The ram carries 3 kg of tooling on an air-driven lift; 400 a year. Zero is the piston rod's end face, ram down; it rises 15.

- Guide: 25 mm PTFE-lined bushes at 9.1 to 20.6 and 45.5 to 57; wiper above, lip 24.6; housing top at 61.
- Rod end: 15 diameter, 13 across flats facing ±x, 5 long. It pushes with its face and must float about 0.3 sideways. An M8 shoulder screw, 10 × 50, head 16 × 7, pulls with 0.2 end play.
- A key stops rotation: round neck 6.9, on +y at height 25.5, ending 10 from the axis. Its M4 screw goes on to 5.8.
- Tool plate: two M5 screws on a 31 circle along y, with 9 mm washers, and an 18 mm spigot. Supplied screws reach 7 mm below the tool face.

Loads: 2800 N up or down at the stops, 8 N m about the axis.

Lined bushes last on a hard, smooth shaft. I turn C45, mill it, induction harden the journal and grind it to 24.96, with an undercut under the flange where the wheel runs out. Shaft and flange are one piece, 74 long.

The flange is 41 across, enough for 9 mm washers on a 31 circle, and 5 thick. Its underside stays 3.5 above the housing, so screw tips that stand 2 mm through still clear.

A pocket 13.7 wide and 4.5 deep takes the rod's flats with 0.35 of float. The shoulder screw runs in an 11 mm hole and its head seats 49.8 above the rod, which leaves the 0.2 end play. The 18 mm bore above it centres the tooling.

The key's seat lies on a 24.4 waist, so its edge passes under the wiper's lip as the ram goes in. The shaft's smallest section is the undercut: 2800 / 213 mm² = 13 MPa. The flange bears more: each tool screw pulls 1400 N at 3.3 outside the undercut, where the flange is 33 wide and 5 thick, so it bends at 1400 × 3.3 / (33 × 5² / 6) = 34 MPa. C45 yields at about 300.

The model, in FreeCAD:

```python
"""Ram. z = 0 is its lower end, 4.5 below the rod's end face; ROD_TOP, RAM_Z and HOUSING_TOP are heights above the cylinder's lower end."""

import FreeCAD as App
import Part
from FreeCAD import Vector

STROKE = 15
EDGE = 0.4  # broken edges
LEAD = 0.5  # lead-in of bores and spigots
BURR = 0.2  # mouths of the tool screws' holes, under narrow washers
PLAY = 0.04  # off the diameter of a pilot or a running shaft
BODY_H = 51
SEAT_DEPTH = 10
SEAL_LEAD, SEAL_LEAD_R = 1, 0.35  # 20 degree lead-in for seals, wiper and bushes
BUMPER_T = 2.5
BUMPER_SINK = 1.5
PISTON_Z = SEAT_DEPTH + BUMPER_T - BUMPER_SINK
PISTON_H = BODY_H - 2 * PISTON_Z - STROKE
ROD_L = 41
ROD_PILOT = 6  # the rod's end lies this deep in the piston
ROD_Z = PISTON_Z + PISTON_H - ROD_PILOT
ROD_TOP = ROD_Z + ROD_L
PLATE_T = 13
HOUSING_Z, HOUSING_H = BODY_H + PLATE_T, 57
HOUSING_TOP = HOUSING_Z + HOUSING_H
WAY_Z = 29  # midway between the bushes
KEY_NECK_D = 7
KEY_FLOOR = 10
KEY_SCREW_D = 4
RAM_D, NECK_H = 25, 3.5
FLANGE_D, FLANGE_T = 41, 5
TOOL_CIRCLE = 31
TOOL_SCREW_D = 5
POCKET_W, POCKET_L, POCKET_R, POCKET_DEPTH = 13.7, 16, 3.5, 4.5  # takes the rod's flats
RAM_Z = ROD_TOP - POCKET_DEPTH
RAM_L = HOUSING_TOP + NECK_H + FLANGE_T - RAM_Z
UNDERCUT_D, UNDERCUT_W = 24.4, 1.3  # run-out for the grinding wheel
COUPLING_L = 50
COUPLING_HOLE = 11
END_PLAY = 0.2
TOOL_PILOT_D = 18  # H7, centres the tooling
HEAD_SEAT = POCKET_DEPTH + COUPLING_L - END_PLAY
ROOT_R = 0.75  # floors of pocket and pilot, against quench cracks
KEY_Z = HOUSING_Z + WAY_Z - STROKE / 2 - RAM_Z  # the key's seat lies on the one band of the ram that enters neither bush
WAIST_D, WAIST_L, WAIST_RAMP = 24.4, 8.2, 0.8  # sinks that seat's edge below the wiper's lip
KEY_MOUTH = 11.7  # where the seat's countersink begins, from the axis
TOOL_SCREWS = [(0, i * TOOL_CIRCLE / 2) for i in (-1, 1)]
Y, Z = Vector(0, 1, 0), Vector(0, 0, 1)


def turned(outline):
    """The half section of a round piece, from its (diameter, z) corners."""
    points = [Vector(d / 2, 0, z) for d, z in outline]
    return Part.Face(Part.makePolygon(points + points[:1]))


d, under = RAM_D - PLAY, RAM_L - FLANGE_T
low, high = KEY_Z - WAIST_L / 2, KEY_Z + WAIST_L / 2
outside = turned([(0, 0), (d - 2 * SEAL_LEAD_R, 0), (d, SEAL_LEAD), (d, low - WAIST_RAMP), (WAIST_D, low), (WAIST_D, high), (d, high + WAIST_RAMP),
                  (d, under - UNDERCUT_W), (UNDERCUT_D, under - UNDERCUT_W), (UNDERCUT_D, under), (FLANGE_D - 2 * EDGE, under), (FLANGE_D, under + EDGE),
                  (FLANGE_D, RAM_L - EDGE), (FLANGE_D - 2 * EDGE, RAM_L), (0, RAM_L)])
bore = turned([(0, 0), (COUPLING_HOLE, 0), (COUPLING_HOLE, HEAD_SEAT), (TOOL_PILOT_D, HEAD_SEAT), (TOOL_PILOT_D, RAM_L - LEAD), (TOOL_PILOT_D + 2 * LEAD, RAM_L), (0, RAM_L)])

pocket = Part.makeBox(POCKET_W, POCKET_L, POCKET_DEPTH, Vector(-POCKET_W / 2, -POCKET_L / 2, 0))
pocket = pocket.makeFillet(POCKET_R, [e for e in pocket.Edges if abs(e.CenterOfMass.z - POCKET_DEPTH / 2) < 0.01])
pocket = pocket.makeFillet(ROOT_R, [e for e in pocket.Edges if e.CenterOfMass.z > POCKET_DEPTH - 0.01])

ram = outside.revolve(Vector(0, 0, 0), Z, 360).cut(pocket)
# the pocket's mouth, without the ram's own rim
ram = ram.makeChamfer(LEAD, [e for e in ram.Edges if e.CenterOfMass.z < 0.01 and e.Length < POCKET_L])
ram = ram.cut(bore.revolve(Vector(0, 0, 0), Z, 360))
ram = ram.makeFillet(ROOT_R, [e for e in ram.Edges if abs(e.CenterOfMass.z - HEAD_SEAT) < 0.01 and e.BoundBox.XLength > COUPLING_HOLE + 1])

# the key's seat and thread
seat = Part.makeCylinder(KEY_NECK_D / 2, RAM_D / 2 - KEY_FLOOR, Vector(0, KEY_FLOOR, KEY_Z), Y)
sink = Part.makeCone(KEY_NECK_D / 2, KEY_NECK_D / 2 + RAM_D / 2 - KEY_MOUTH, RAM_D / 2 - KEY_MOUTH, Vector(0, KEY_MOUTH, KEY_Z), Y)
thread = Part.makeCylinder(KEY_SCREW_D / 2, RAM_D / 2, Vector(0, 0, KEY_Z), Y)
ram = ram.cut(seat.fuse(sink).fuse(thread))

for x, y in TOOL_SCREWS:
    hole = Part.makeCylinder(TOOL_SCREW_D / 2, FLANGE_T, Vector(x, y, under))
    mouth = Part.makeCone(TOOL_SCREW_D / 2, TOOL_SCREW_D / 2 + BURR, BURR, Vector(x, y, RAM_L - BURR))
    ram = ram.cut(hole.fuse(mouth))

result = ram
Part.show(result)
```
